We need a base for the power parts of an electric survey boat, to go on the aft face of a thin bulkhead. It must insulate them from each other, since their studs carry up to 92 A at 18.5 V.

Datum: the panel's middle, x across, y up. It carries:

- two diode modules, 20 x 62 mm, at x = -46 and -20, with screws at y = ±26;
- a contactor, 56 mm wide, with screws at x = 5 and 51, y = -14;
- a terminal post, 38 x 14 mm, with screws at x = -47 and -19, y = 42.

All have feet 4 mm thick and take 2.9 x 9.5 mm tapping screws. Nothing may come through at the back. Together they weigh 0.2 kg. A cable grommet begins 57 mm above the datum. The air is damp. 300 boats a year.

The bulkhead is too thin to hold screws, so the panel's thickness is the main choice. A 9.5 mm screw through a 4 mm foot reaches 5.5 mm into the panel. At 6 mm thick, the panel gives it all that grip, and the point stops 0.5 mm short of the back. The pilot holes run right through, and the bulkhead closes them.

ABS sheet insulates, ignores damp and bonds to the bulkhead over its whole back, so no fixings have to pass through. It is routed to 124 x 104 mm, since a laser would melt and char ABS this thick and give off poisonous fumes. That holds every foot, with the top edge 52 mm above the datum, clear of the grommet. The corners are rounded to 6 mm.

Eight 2.3 mm pilot holes, drilled after cutting, place the parts.

The part in CadQuery (millimetres):

```python
"""Power panel."""

import cadquery as cq

SIDES = (1, -1)
PILOT_HOLE = 2.3
PANEL_SIZE = (124, 104, 6)
DIODE_X = (-46, -20)
CONTACTOR_X = 28
MINUS_AT = (-33, 42)


def panel_screws():
    return [*((x, end * 26) for x in DIODE_X for end in SIDES), *((CONTACTOR_X + side * 23, -14) for side in SIDES),
            *((MINUS_AT[0] + side * 14, MINUS_AT[1]) for side in SIDES)]


panel = (
    cq.Workplane("XY")
    .box(*PANEL_SIZE, centered=(True, True, False))
    .translate((0, 0, -PANEL_SIZE[2]))
    .edges("|Z")
    .fillet(6)
    .cut(
        cq.Workplane("XY")
        .pushPoints(panel_screws())
        .circle(PILOT_HOLE / 2)
        .extrude(-PANEL_SIZE[2])
    )
)

result = panel
```
